A 3/8-16 UNC nut clamps the ring lug of a boat's power cable onto the positive terminal of a 12 V battery, and this part gives the nut its thread: at least 12 mm free above the terminal's seat, square to it, tightened to 10 Nm. The terminal is die cast, in zinc for the first builds and in lead for service, and measured down from the seat it is 17 mm across for the first 2.5 mm, 18 mm across as far as 7.5 mm, and at least 25 mm across from there to its underside at 13.5 mm. Current passes directly from seat to lug, salt spray reaches the thread, and 500,000 are needed a year.

The nut both pulls this part upward and tries to turn it, so the terminal is cast round a hexagon head, 17 mm across flats and 4 mm high. Over its corners the head measures 19.6 mm, too wide for the terminal's upper 7.5 mm. I therefore put its top 8.5 mm below the seat, which leaves 1 mm of metal underneath.

At 10 Nm the pull is about 10 / (0.2 × 0.00953) = 5.2 kN. The head bears on 250 − 71 = 179 mm², so the casting sees 29 MPa. Lead will creep under that, which needs a test.

The total length of 27 mm leaves 14.5 mm free above the seat. Stainless steel 316 stands the salt, and its poor conductivity does no harm because the lug takes its current from the seat. Cold heading and thread rolling suit the volume: the head uses about 18 mm of 8.5 mm wire, two diameters, which heading can upset.

The model, in build123d:

```python
"""Positive stud, thread up. Z = 0 is the underside of its head, 12.5 mm below the terminal's seat."""

from build123d import *

POS_STUD = 25.4 * 3 / 8
NEG_STUD = 25.4 * 5 / 16
STUD_TOP = 24.5
HEAD_AF, HEAD_H, HEAD_Z = {POS_STUD: 17, NEG_STUD: 14.3}, 4, -2.5  # STUD_TOP and HEAD_Z are heights from a level 10 mm below the seat
STUD_L = STUD_TOP - HEAD_Z
d = POS_STUD

with BuildPart() as stud:
    with BuildSketch():
        RegularPolygon(HEAD_AF[d] / 2, 6, major_radius=False)
    extrude(amount=HEAD_H)
    Cylinder(d / 2, STUD_L, rotation=(0, 0, 90), align=(Align.CENTER, Align.CENTER, Align.MIN))
    chamfer(stud.edges().sort_by(Axis.Z)[-1], 0.7)

result = stud.part
```
